Design the housing that holds a turntable's vertical spindle between a steel deck and a steel lid. Heights are in mm above the deck, on the spindle's axis.

- Deck at 0: six M6 screws from below on radius 41, starting at 0°.
- Lid, 3 thick, underside at 118: six M6 screws from above on radius 41, starting at 30°; hole 65.
- Two bearings, 62 outside and 16 wide, at 12 to 28 and 94 to 110, with a steel spacer between them. They go in from below.
- A steel ring with an M64 x 1.5 thread, 8 long, screws in from below and clamps the outer rings.
- Shaft seal 40 x 55 x 7 above the bearings. The spindle's 56 collar turns above 124.5.
- A motor's flat side passes 47.8 from the axis.
- Loads: 1,275 N along the axis either way and 200 N m of tilt, from any side.
- Clamp and fits must not change as it warms.

Deck and lid are 118 mm apart, so bolting to both turns 200 N m into 1.7 kN sideways at each. That makes the part a spool with a flange at each end, turned in one piece. C45 expands like the steel bearings, spacer and ring, so warming changes neither fit nor clamp.

Each flange is 94 mm across, which passes the motor by 0.8 mm, and 8 mm thick for the M6 threads. Between them the body is 68 mm, with R3 at the flange roots. That leaves about 3 mm of wall round the bearings and 1.85 mm at the thread's relief, the thinnest place.

The tilting load can travel round the outer rings, so their seats are tight, at 61.99 mm. Only 20 mm at each end is held to that size. The middle is eased to 62.3 mm, so the upper bearing slides through freely. A shoulder with a 52 mm throat stops the stack at the top. The 64 mm neck passes the lid with 0.5 mm of play all round and holds the seal.

The part in FreeCAD (millimetres):

```python
"""Bearing housing. A spool bolted to both deck and lid, which take a tilting moment as two forces in their own planes.
It is steel like the stack that it clamps, so fit and clamp stay as they are when it warms"""

import FreeCAD as App
import Part
from FreeCAD import Vector
from math import cos, radians, sin

LEAD = 0.5  # lead-in chamfer


def polar(r, angle, about=(0, 0)):
    return about[0] + r * cos(radians(angle)), about[1] + r * sin(radians(angle))


def ring(r, count, start=0, about=(0, 0)):
    return [polar(r, start + 360 * k / count, about) for k in range(count)]


SHELL_H = 186
PLATE_T = 3
FOOT_H = 1.5
SHELL_Z = FOOT_H + PLATE_T
TOP_Z = SHELL_Z + SHELL_H
LID_Z = TOP_Z + PLATE_T
FRAME_H = 68
DECK_Z = SHELL_Z + FRAME_H
POST_L = TOP_Z - DECK_Z
BEARING_D = 62
BEARING_W = 16
SPACER_L = 66
PILOT_H = 12
PILOT_THREAD = 64
PILOT_THREAD_L = 8
LOWER_Z = DECK_Z + PILOT_H
UPPER_Z = LOWER_Z + BEARING_W + SPACER_L
SHOULDER_Z = UPPER_Z + BEARING_W
SEAL_D = 55
SEAL_W = 7
THROAT_D = 52
HOUSING_D, HOUSING_L, HOUSING_FLANGE, HOUSING_FLANGE_T, HOUSING_SCREW_R = 68, LID_Z + 1 - DECK_Z, 94, 8, 41
HOUSING_ROOT_R, HOUSING_NECK_D, HOUSING_LAND = 3, 64, 20
HOUSING_DECK_SCREWS, HOUSING_LID_SCREWS = ring(HOUSING_SCREW_R, 6), ring(HOUSING_SCREW_R, 6, 30)


def tube(d, bore, length, lead=LEAD):
    """Outside and inside of a plain ring, as (diameter, z)."""
    return ([(d - 2 * lead, 0), (d, lead), (d, length - lead), (d - 2 * lead, length)],
            [(bore + 2 * lead, 0), (bore, lead), (bore, length - lead), (bore + 2 * lead, length)])


def half_section(outside, inside=None):
    """The face of a turned piece, from its outside and inside as (diameter, z) with z rising."""
    inside = inside or [(0, outside[0][1]), (0, outside[-1][1])]
    points = [Vector(d / 2, 0, z) for d, z in outside + inside[::-1]]
    return Part.Face(Part.makePolygon(points + points[:1]))


SEAT_L = SHOULDER_Z - DECK_Z
HOUSING_FOOT = tube(HOUSING_FLANGE, 0, HOUSING_FLANGE_T)[0]
HOUSING_WAIST = [(HOUSING_D, HOUSING_FLANGE_T), (HOUSING_D, POST_L - HOUSING_FLANGE_T)]
HOUSING_HEAD = [(d, POST_L - z) for d, z in HOUSING_FOOT[::-1]]  # its top meets the lid's underside
HOUSING_NECK = [(HOUSING_NECK_D, POST_L), (HOUSING_NECK_D, HOUSING_L - 1), (HOUSING_NECK_D - 2, HOUSING_L)]
HOUSING_MOUTH = [(PILOT_THREAD + 2 * LEAD, 0), (PILOT_THREAD, LEAD), (PILOT_THREAD, PILOT_THREAD_L)]  # M64 x 1.5
HOUSING_RELIEF = [(PILOT_THREAD + 0.3, PILOT_THREAD_L), (PILOT_THREAD + 0.3, PILOT_H - 1)]
OUTER_SEAT_D, EASED_D = BEARING_D - 0.01, BEARING_D + 0.3  # 62 M7: tight, because an off-centre load travels round the outer rings
HOUSING_LEAD_IN = [(BEARING_D + 0.4, PILOT_H - 1), (OUTER_SEAT_D, PILOT_H)]
HOUSING_EASED = [(OUTER_SEAT_D, PILOT_H + HOUSING_LAND), (EASED_D, PILOT_H + HOUSING_LAND + 1), (EASED_D, SEAT_L - HOUSING_LAND - 1), (OUTER_SEAT_D, SEAT_L - HOUSING_LAND)]
HOUSING_SHOULDER = [(OUTER_SEAT_D, SEAT_L), (THROAT_D, SEAT_L)]
HOUSING_SEAL_SEAT = [(THROAT_D, HOUSING_L - SEAL_W), (SEAL_D, HOUSING_L - SEAL_W), (SEAL_D, HOUSING_L - 1), (SEAL_D + 1, HOUSING_L)]

section = half_section(HOUSING_FOOT + HOUSING_WAIST + HOUSING_HEAD + HOUSING_NECK,
                       HOUSING_MOUTH + HOUSING_RELIEF + HOUSING_LEAD_IN + HOUSING_EASED + HOUSING_SHOULDER + HOUSING_SEAL_SEAT)
housing = section.revolve(Vector(0, 0, 0), Vector(0, 0, 1), 360)
roots = [e for e in housing.Edges if isinstance(e.Curve, Part.Circle) and abs(2 * e.Curve.Radius - HOUSING_D) < 0.1]
housing = housing.makeFillet(HOUSING_ROOT_R, roots)
screws = [Vector(x, y, 0) for x, y in HOUSING_DECK_SCREWS] + [Vector(x, y, POST_L - HOUSING_FLANGE_T) for x, y in HOUSING_LID_SCREWS]
housing = housing.cut([Part.makeCylinder(6 / 2, HOUSING_FLANGE_T, p) for p in screws])

result = housing
Part.show(result)
```
